Users change worn wheels on our pipe crawler with one hex key, and this is the piece they take off. It clamps the wheel to its axle and passes 1.75 N m at peak.

With z outward from the robot's middle: the axle ends in a hexagon 4.97 mm across flats, z 31.1 to 36.6, with an M3 thread in its end. The wheel is a steel disc at z 31.3 to 32.8 with an 8 mm hexagon hole, and rests against a sleeve on the axle. An M3 countersunk screw pulls everything together. The wheel's rollers begin at radius 13, and the pipe wall comes no nearer than z 44. It gets wet and dirty each time out. 200 a year.

The torque has to go from a small hexagon to a larger one, and the screw should only clamp. I turn the hub from C360 brass, which cuts easily and takes a broached socket, and nickel-plate it against the water.

A hexagon boss, 7.9 mm across and 1.4 mm long, enters the wheel. It is 0.1 mm shorter than the disc is thick, so the 17 mm flange bears on the disc and clamps it to the sleeve. Its six corners share the 1.75 N m. Each presses square to a flat, so its lever is half the flat's length, 2.28 mm: some 128 N each, if friction under the flange is ignored. Over the boss's 1.4 mm, at 300 MPa, about the yield of the brass, that takes a strip only 0.3 mm wide beside each corner.

The 5 mm socket is blind and ends at z 36.9, 0.3 mm beyond the axle, so the hub can't bottom before the wheel is tight. The metal left beyond it gives the screw's head a whole conical seat; a socket broached right through would cut into it.

The body is 10 mm in diameter and ends at z 40, with ten shallow flutes.

The part in FreeCAD (millimetres):

```python
"""Hub."""

import math

import FreeCAD as App
import Part
from FreeCAD import Vector

LEAD_IN = 0.3
M3_CLEAR = 3.2
M3_SINK = 6.9
CAP_FACE = 30.5
CAP_LIP = 1
BEARING_END = CAP_FACE - CAP_LIP
SLEEVE_L = 1.8
HEX = 5
HEX_PILOT = 4.8
STAR_Z = BEARING_END + SLEEVE_L
STAR_T = 1.5
STAR_HEX = 8
STAR_PLAY = 0.1
HUB_D, HUB_FLANGE, HUB_FLANGE_T, HUB_END, FLUTES, FLUTE_R, FLUTE_DEPTH = 10, 17, 1.2, 40, 10, 1.5, 0.4
HUB_SOCKET = 36.9
HUB_FLOOR = 37.3


def turned(*profile):
    """A half section (radius, z), revolved about Z."""
    points = [Vector(r, 0, z) for r, z in profile]
    face = Part.Face(Part.makePolygon(points + points[:1]))
    return face.revolve(Vector(0, 0, 0), Vector(0, 0, 1), 360)


def hexagon(across, z, height):
    """A hexagonal prism from level z up, with a corner on +x."""
    radius = across / 2 / math.cos(math.radians(30))
    points = [
        Vector(radius * math.cos(math.radians(60 * i)), radius * math.sin(math.radians(60 * i)), z)
        for i in range(6)
    ]
    return Part.Face(Part.makePolygon(points + points[:1])).extrude(Vector(0, 0, height))


HUB_START, HUB_FACE, FLUTE_CIRCLE = STAR_Z + 0.1, STAR_Z + STAR_T, HUB_D / 2 + FLUTE_R - FLUTE_DEPTH
HUB_PROFILE = [(HUB_D / 2 - LEAD_IN, HUB_END), (HUB_D / 2, HUB_END - LEAD_IN), (HUB_D / 2, HUB_FACE + HUB_FLANGE_T), (HUB_FLANGE / 2, HUB_FACE + HUB_FLANGE_T), (HUB_FLANGE / 2, HUB_FACE)]

hub = turned((0, HUB_END), *HUB_PROFILE, (0, HUB_FACE))

flutes = []
for i in range(FLUTES):
    angle = 2 * math.pi * i / FLUTES
    base = Vector(FLUTE_CIRCLE * math.cos(angle), FLUTE_CIRCLE * math.sin(angle), HUB_FACE + HUB_FLANGE_T)
    flutes.append(Part.makeCylinder(FLUTE_R, HUB_END, base))
hub = hub.cut(flutes)

# drives the wheel's disc
hub = hub.fuse(hexagon(STAR_HEX - STAR_PLAY, HUB_START, HUB_FACE - HUB_START)).removeSplitter()

hub = hub.cut(hexagon(HEX, 0, HUB_SOCKET))
hub = hub.cut(Part.makeCylinder(HEX_PILOT / 2, HUB_FLOOR))

# clearance hole with a 90 degree sink
sink = (M3_SINK - M3_CLEAR) / 2
hub = hub.cut(Part.makeCylinder(M3_CLEAR / 2, HUB_END))
hub = hub.cut(Part.makeCone(M3_CLEAR / 2, M3_SINK / 2, sink, Vector(0, 0, HUB_END - sink)))

result = hub.removeSplitter()
Part.show(result)
```
